This is the heated table of a desktop 3D printer, 30,000 a year, and it must bring a 180 × 180 mm print area to 100 °C from 24 V with at most 5 A. The loss at that temperature is estimated at 75 W. Datum is the table's centre, y to the front. It rests on nine M3 supports at x and y of −84, 0 and 84, and is held by countersunk screws from above. A loose steel sheet lies on top and must touch all over; bought magnets hold it, 3 mm high, with a 10 mm flange 2 mm thick, its edges chamfered 0.3 mm, and an 8 mm boss. Two 3 × 4 mm pins at (±48, −97) locate the sheet. The supply leads are soldered at (−80, −112) and (−68, −112), inside a cover that leaves a pocket 28.4 mm wide, back to y = −118.2, and is held by an M3 screw at (−74, −103).

A circuit board is heater and table in one: a long copper track under the top face's solder mask spreads the heat without a separate mat. At 5.2 ohm it draws 4.6 A and gives 111 W cold. Hot copper resists more, so 84 W remain at 100 °C. The board is FR4 with a high-temperature resin.

It is 3.2 mm thick, so that the 3 mm magnets fit inside it. They are glued in from below against a shoulder, and their 8 mm bosses stand in 8.2 mm windows, 0.1 mm under the top face. The sheet therefore pulls them against the shoulder, not out of the glue. Twelve lie between the screws.

The countersinks are 7.2 mm wide and sink the screw heads by 0.2 mm, so no head lifts the sheet. The pin holes are blind, 2 mm deep. A tab 28 mm wide carries the solder holes into the cover.

CAD program (FreeCAD, mm):

```python
"""Heated bed."""

import FreeCAD as App
import Part
from FreeCAD import Vector

DRILL_POINT = 0.6  # height of a drill's cone over its radius
BED_THICK = 3.2
BED_HALF, BED_PITCH, BED_SCREW_SUNK = 95, 84, 0.2  # no head lifts the sheet
BED_HOLES = [(i * BED_PITCH, j * BED_PITCH) for i in (-1, 0, 1) for j in (-1, 0, 1)]
BED_PINS = [(i * 48, -97) for i in (-1, 1)]
MAGNET_D = 10
MAGNET_BOSS = 8
MAGNET_STEP = 1
MAGNET_SUNK, MAGNET_WINDOW = 0.1, MAGNET_BOSS + 0.2  # sunk by the jig's scatter, so that none lifts the sheet
BED_PIN_D = 3
BED_PIN_DEEP = 2
GLUE_FIT, POCKET_EDGE, CONE_SEAT = 0.1, 0.3, 0.2  # a chamfered end goes so far into the drill's cone
POCKET_DEEP = BED_THICK - MAGNET_SUNK - MAGNET_STEP - CONE_SEAT
MAGNETS = [(i * BED_PITCH / 2, j * BED_PITCH / 2) for i in range(-2, 3) for j in range(-2, 3) if (i + j) % 2]  # between the screws
TAB_X, TAB_HALF, TAB_END, TAB_SCREW = -74, 14, -118, -103
BED_PADS = [(TAB_X + i * 6, -112) for i in (-1, 1)]
PZ = Vector(0, 0, 1)
NZ = Vector(0, 0, -1)


def prism(points, height, corner):
    """A polygon extruded along z, with rounded corners."""
    corners = [Vector(x, y, 0) for x, y in points]
    solid = Part.Face(Part.makePolygon(corners + corners[:1])).extrude(PZ * height)
    upright = [e for e in solid.Edges if e.BoundBox.ZLength > height / 2]
    return solid.makeFillet(corner, upright)


def rounds(centres, d, height):
    """Bosses or holes along z."""
    return [Part.makeCylinder(d / 2, height, Vector(x, y, 0)) for x, y in centres]


def drilled(mouth, outward, d, deep, lead_in):
    """A countersunk hole that ends in the drill's cone."""
    inward = outward * -1
    hole = Part.makeCylinder(d / 2, deep, mouth, inward)
    hole = hole.fuse(Part.makeCone(d / 2, 0, DRILL_POINT * d / 2, mouth + inward * deep, inward))
    if lead_in:
        hole = hole.fuse(Part.makeCone(d / 2 + lead_in, d / 2, lead_in, mouth, inward))
    return hole.removeSplitter()


def bed_outline():
    return [(-BED_HALF, -BED_HALF), (TAB_X - TAB_HALF, -BED_HALF), (TAB_X - TAB_HALF, TAB_END), (TAB_X + TAB_HALF, TAB_END), (TAB_X + TAB_HALF, -101),
            (54, -101), (60, -BED_HALF), (BED_HALF, -BED_HALF), (BED_HALF, BED_HALF - 2), (-BED_HALF, BED_HALF - 2)]


BED_CORNER, BED_SINK = 1.5, 6.8 + 2 * BED_SCREW_SUNK

bed = prism(bed_outline(), BED_THICK, BED_CORNER)
bed = bed.cut(rounds(BED_HOLES, 3.2, BED_THICK))
sink_deep = (BED_SINK - 3.2) / 2  # 90 degree countersink
for x, y in BED_HOLES:
    bed = bed.cut(Part.makeCone(BED_SINK / 2, 3.2 / 2, sink_deep, Vector(x, y, BED_THICK), NZ))
bed = bed.cut(rounds([(TAB_X, TAB_SCREW)], 3.2, BED_THICK))
for x, y in BED_PINS:
    bed = bed.cut(drilled(Vector(x, y, BED_THICK), PZ, BED_PIN_D + GLUE_FIT, BED_PIN_DEEP, 0))
bed = bed.cut(rounds(BED_PADS, 1.75, BED_THICK))
bed = bed.cut(rounds(MAGNETS, MAGNET_WINDOW, BED_THICK))
for x, y in MAGNETS:
    bed = bed.cut(drilled(Vector(x, y, 0), NZ, MAGNET_D + GLUE_FIT, POCKET_DEEP, POCKET_EDGE))

result = bed.removeSplitter()
Part.show(result)
```
